- Drives a rubber track from a wheel drive's drum.
- Track: 55 mm pitch. Its windows are 34 mm long and 26 mm wide, with forged steel cores between them. The pitch line lies 8.3 mm outside the belt's inner face. Guide teeth leave a 26 mm lane along the middle.
- Drum: a 180 mm spigot, and nine M10 threads on a 202 mm circle.
- At the drum's 50 rpm the machine should make about 3 km/h.
- Peak torque 675 N m, in both directions.
- Runs in mud, sand and stones without lubrication.
- It is replaced when worn, with the drum left in place.
- 80 a year.

Speed fixes the tooth count. Nineteen teeth at 55 mm pitch move the track 1,045 mm a turn, or 3.1 km/h at 50 rpm. The pitch radius is 166.3 mm; less 8.3, the belt rides on a 158 mm disc.

Steel cores and sand grind the flanks, so I take 450 HB wear plate. It can be laser cut to shape and needs no hardening afterwards. At 20 mm thick, it has 3 mm a side in the guide lane.

Teeth are 20 mm high, 23 wide at the root and 12 at the tip, with 4 mm radii. That leaves over 2 mm before and behind each root in its window, radii included. Even if one tooth takes the whole 4.06 kN, at the pitch line, the root sees only about 19 MPa; wear sets the size. They are symmetrical, for both directions.

The 180.2 mm bore is milled, because it centres the ring. Nine drilled holes take the drum's screws, so a worn ring unscrews.

CAD program (CadQuery, mm):

```python
"""Sprocket."""

import math
import cadquery as cq


def polar(radius, angle, about=(0, 0)):
    return about[0] + radius * math.cos(math.radians(angle)), about[1] + radius * math.sin(math.radians(angle))


CLEAR = {3: 3.2, 4: 4.5, 5: 5.5, 6: 6.6, 8: 9, 10: 11, 12: 13.5, 16: 17.5, 20: 21}  # clearance holes
SLIP = 0.2
SPROCKET_R = 158
SPROCKET_T = 20
TEETH = 19
TOOTH = (24, 12, 20)
DRUM_D = 180
SPROCKET_BOLT_R = 101
SPROCKET_BOLTS = 9


def round_the(radius, count, start=0):
    return [polar(radius, start + 360 * k / count) for k in range(count)]


def make_sprocket():
    root, tip, height = TOOTH
    # local x points up the first tooth, so the disc's seam lies under it
    upright = cq.Plane(origin=(0, 0, 0), xDir=(0, 1, 0), normal=(0, 0, 1))
    tooth = (
        cq.Workplane(upright)
        .polyline([
            (SPROCKET_R - 2, -root / 2),
            (SPROCKET_R + height, -tip / 2),
            (SPROCKET_R + height, tip / 2),
            (SPROCKET_R - 2, root / 2),
        ])
        .close()
        .extrude(SPROCKET_T)
    )
    sprocket = cq.Workplane(upright).circle(SPROCKET_R).extrude(SPROCKET_T)
    for k in range(TEETH):
        sprocket = sprocket.union(tooth.rotate((0, 0, 0), (0, 0, 1), 360 * k / TEETH))
    sprocket = sprocket.edges("|Z").fillet(4)

    bore = cq.Workplane("XY").circle((DRUM_D + SLIP) / 2).extrude(SPROCKET_T)
    bolts = (
        cq.Workplane("XY")
        .pushPoints(round_the(SPROCKET_BOLT_R, SPROCKET_BOLTS))
        .circle(CLEAR[10] / 2)
        .extrude(SPROCKET_T)
    )
    return sprocket.cut(bore).cut(bolts)


result = make_sprocket()
```
